Thirty-six balls of 10 mm carry the table of an overload clutch on a 244 mm circle, and this cage keeps them evenly apart. It works in the gap between an inner race body of 241 mm and an outer one of 247 mm, with the hub 8 mm below the balls' centres and another ring 8.5 mm above. The balls are fitted after the cage, pushed outwards through it from the middle, before the separate upper half of the inner race body goes on. Motion is slow, in grease, and the only load is the balls nudging each other; 200 cages a year are wanted.

The gap is only 3 mm wide, so the cage has to be a thin band. A moulded cage would need a tool that 200 a year can't repay. I laser-cut the holes in a flat strip of C260 brass, which runs well against steel, and roll it into a ring.

The strip is 1.5 mm thick, which leaves 0.75 mm to each race body. Plain round holes of 10.4 mm let the balls pass in from the middle, and the band then rides on the balls. At 14 mm high it keeps 1.8 mm of brass above and below each hole, more than the sheet's thickness, and stays 1 mm clear of the hub.

The ends aren't joined. They leave a seam of about 2 mm, midway between two balls, where it weakens no hole.

The model, in build123d:

```python
"""Main cage."""

from build123d import *

MAIN_CIRCLE, MAIN_BALL, MAIN_BALLS = 244, 10, 36
MAIN_CAGE_T, MAIN_CAGE_H, MAIN_CAGE_SEAM, CAGE_PLAY = 1.5, 14, 1, 0.4
MAIN_PLACES = PolarLocations(MAIN_CIRCLE / 2, MAIN_BALLS, 180 / MAIN_BALLS).locations


def band(inner_d, outer_d, low, high, mode=Mode.ADD):
    """A plain ring in a half section: x is the radius, y the height."""
    with BuildSketch(mode=Mode.PRIVATE) as ring:
        with Locations((inner_d / 2, low)):
            Rectangle((outer_d - inner_d) / 2, high - low, align=Align.MIN)
    add(ring.sketch, mode=mode)


with BuildPart() as cage:
    with BuildSketch(Plane.XZ.rotated((0, 0, MAIN_CAGE_SEAM / 2))):
        band(MAIN_CIRCLE - MAIN_CAGE_T, MAIN_CIRCLE + MAIN_CAGE_T, -MAIN_CAGE_H / 2, MAIN_CAGE_H / 2)
    revolve(axis=Axis.Z, revolution_arc=360 - MAIN_CAGE_SEAM)
    with Locations(MAIN_PLACES):
        Cylinder((MAIN_BALL + CAGE_PLAY) / 2, MAIN_BALL, rotation=(0, 90, 0), mode=Mode.SUBTRACT)

result = cage.part
```
